This plate turns a wafer chuck by ±5° and passes the probing force down. Datum: the turning axis and the plate's underside.

Below it is a crossed roller ring. The inner race, 80 to 124 across, turns with the plate and has six M5 threads on a 97 circle. The outer race, up to 165 across, stands still at the same height. Level with both are the lapped corners of a fixed 170 mm square ram.

On top stand four load cells, 44 across, at x and y ±70. An M10 screw through each reaches 15 mm below its foot and pulls with 15 kN. One cell may press with 10 kN. A 10 mm drive pin stands at y −135 and gives 20 N m; an M8 spring plunger must remove its play. A small air cylinder hangs under the centre: 8 mm rod, two M4 screws at (10, 10) and (−10, −10), hoses rising at y −57 to −16. Height is limited to 22. We build 20 a year.

Force should go from each cell straight into the ram's corner below it, not through the bearing. So the plate is a 190 mm square that covers all four corners, ground on both faces to 19.5 mm. A 1 mm relief underneath, from radius 60 to 83, keeps it off the standing outer race. It runs on across the arm, 1 mm deep all the way round: a relief that stops at the arm leaves a strip 32 mm wide on that race with no gap, which rubs as the plate turns.

C45 plate gives strong threads: 15 mm of engagement is 1.5 times the M10 diameter. The outline is laser-cut, then fork, relief and counterbores are milled. Nickel protects the sliding corners.

A 32 mm wide arm reaches the drive pin, with 8 mm fillets at its root. Its open slot is 10.04 mm wide, and the M8 thread through one prong lets the plunger hold the pin against the other flank. The pin force is only 20 / 0.135 = 148 N. The M5 heads are sunk below the top. A central 11 mm bore clears the rod, and a 16 mm wide slot passes the hoses.

The model, in OpenSCAD:

```openscad
// Theta plate.

$fn = 96;
eps = 0.01;

CELL_Z = 19.5;  // top of the plate, where the cells stand
CELL_X = 70;
THETA_ARM = 135;

GROOVE_R = [60, 83];
GROOVE_DEPTH = 1;
ARM_X = 16;
FILLET = 8;

RING_R = 48.5;
RING_COUNT = 6;
RING_SEAT_Z = 14;
RING_CLEARANCE = 5.5;  // M5
RING_HEAD = 8.5 + 1;

CELL_SCREW = 10;
PLUNGER = 8;

PIN_M = 4;
PIN_PITCH = 0.7;
PIN_CORE = 3.3;
PIN_DEPTH = 7;  // of the screws in the plate
PIN_XY = 10;

// Rectangle between two places in x and two in y, with round corners.
module rect(us, vs, radius) {
    hull()
        for (x = [us[0] + radius, us[1] - radius], y = [vs[0] + radius, vs[1] - radius])
            translate([x, y]) circle(r = radius);
}

module arm() {
    rect([-ARM_X, ARM_X], [-THETA_ARM - 12, 0], 4);
}

module plate_outline() {
    // rounds the inner corners between arm and plate
    offset(r = -FILLET) offset(delta = FILLET) {
        rect([-CELL_X - 25, CELL_X + 25], [-CELL_X - 25, CELL_X + 25], 25);
        arm();
    }
}

// The groove runs all the way round, under the arm too.
module groove_outline() {
    difference() {
        circle(r = GROOVE_R[1], $fn = 288);
        circle(r = GROOVE_R[0], $fn = 288);
    }
}

module through() {
    translate([0, 0, -eps]) linear_extrude(CELL_Z + 2 * eps) children();
}

module ring_screw() {
    translate([0, 0, -eps]) cylinder(d = RING_CLEARANCE, h = RING_SEAT_Z + 2 * eps);
    translate([0, 0, RING_SEAT_Z]) cylinder(d = RING_HEAD, h = CELL_Z - RING_SEAT_Z + eps);
}

// Thread that goes two pitches past the screw, and the core drill three more.
module pin_cylinder_tap() {
    translate([0, 0, -eps]) {
        cylinder(d = PIN_M, h = PIN_DEPTH + 2 * PIN_PITCH + eps);
        cylinder(d = PIN_CORE, h = PIN_DEPTH + 5 * PIN_PITCH + eps);
    }
}

difference() {
    linear_extrude(CELL_Z) plate_outline();

    // clears the outer race
    translate([0, 0, -eps]) linear_extrude(GROOVE_DEPTH + eps) groove_outline();

    // fork for the slider's pin
    through() rect([-5.02, 5.02], [-THETA_ARM - 20, -THETA_ARM + 10], 5.02);

    for (k = [0 : RING_COUNT - 1])
        rotate([0, 0, 360 * k / RING_COUNT]) translate([RING_R, 0, 0]) ring_screw();

    // M10
    for (x = [-CELL_X, CELL_X], y = [-CELL_X, CELL_X])
        translate([x, y, 0]) through() circle(d = CELL_SCREW);

    // M8, holds the slider's pin against one flank of the fork
    translate([5, -THETA_ARM, 10]) rotate([0, 90, 0]) cylinder(d = PLUNGER, h = 12);

    for (s = [-PIN_XY, PIN_XY])
        translate([s, s, 0]) pin_cylinder_tap();

    through() circle(d = 11);

    // hoses of the pin cylinder
    through() rect([-8, 8], [-57, -16], 6.5);
}
```
